Design the bolted lid of a 50-litre hydraulic tank. All positions are in mm from one corner of the tank's rim, which is 230 (x) by 570 (y) outside and 28 wide, with a flat gasket.

- Rim bolts, M8: x 14 and 216 at y 25, 155, 285, 415, 545; also (115, 14) and (115, 556).
- Return filter at (95, 475), suction strainer at (95, 90), filler at (140, 255). Bodies up to 80 in diameter hang through the lid. Each has a 10 mm flange, of at least 104 diameter, held by two M8 x 20 bolts on a 116 circle, at 45 and 225 degrees from x.
- Level sensor, M16 x 1.5, at (75, 365).
- Three drain fittings, M16 x 1.5, at x 50, y 185, 225, 265.

There is no pressure beyond the breather's. The lid gets wet and may be knocked. 40 a year.

The lid is mostly a carrier for fittings, and their threads set its thickness. In 8 mm plate an M8 bolt gets 8 mm of thread, just over six turns, and an M16 x 1.5 fitting gets five. The flange bolts reach 10 mm past their flanges, so they use the full depth. No welded nuts or bosses are needed.

It is a flat S235 plate, cut by laser to the rim's outline with 3 mm corners, then tapped and painted. At 40 a year a pressed lid with a folded edge would only add a tool.

The three large holes are 84 mm, which clears the 80 mm bodies by 2 mm all round and stays well inside the 104 mm flanges. The rim's holes are 9 mm.

CAD program (CadQuery, mm):

```python
"""Tank lid. The rim's corner, from which the brief measures, lies at x = 255, y = 215 here, and the lid's underside at z = 440."""

import math
import cadquery as cq

CLEAR = {3: 3.4, 4: 4.5, 5: 5.5, 6: 6.6, 8: 9, 10: 11, 12: 13.5, 16: 17.5}


def ring(radius, count, start=0):
    return [(radius * math.cos(a), radius * math.sin(a)) for a in (math.radians(start + 360 * k / count) for k in range(count))]


def grid(us, vs):
    return [(u, v) for u in us for v in vs]


def row(count, pitch, middle=0):
    return [middle + (k - (count - 1) / 2) * pitch for k in range(count)]


TANK_X = (255, 485)
TANK_Y = (215, 785)
TANK_H = 428
TANK_LID = 8
TANK_RIM = 10
TANK_SEAL = 2
LID_Z = TANK_H + TANK_RIM + TANK_SEAL
LID_BOLTS = grid((TANK_X[0] + 14, TANK_X[1] - 14), row(5, 130, sum(TANK_Y) / 2)) + grid([sum(TANK_X) / 2], (TANK_Y[0] + 14, TANK_Y[1] - 14))
FILTER_AT, SUCTION_AT, BREATHER_AT, LEVEL_AT, LID_SCREWS = (350, 690), (350, 305), (395, 470), (330, 580), ring(58, 2, 45)
CASE_DRAINS = grid([305], row(3, 40, 440))  # of the pump and of both travel motors

ports = [FILTER_AT, SUCTION_AT, BREATHER_AT]
port_screws = [(x + u, y + v) for x, y in ports for u, v in LID_SCREWS]

result = (
    cq.Workplane("XY", origin=(0, 0, LID_Z))
    .moveTo(sum(TANK_X) / 2, sum(TANK_Y) / 2)
    .rect(TANK_X[1] - TANK_X[0], TANK_Y[1] - TANK_Y[0])
    .extrude(TANK_LID)
    .edges("|Z")
    .fillet(3)
    .pushPoints(LID_BOLTS)
    .circle(CLEAR[8] / 2)
    .cutThruAll()
    .pushPoints(ports)
    .circle(84 / 2)
    .cutThruAll()
    .pushPoints(port_screws)
    .circle(8 / 2)
    .cutThruAll()
    .pushPoints([LEVEL_AT, *CASE_DRAINS])
    .circle(16 / 2)
    .cutThruAll()
)
```
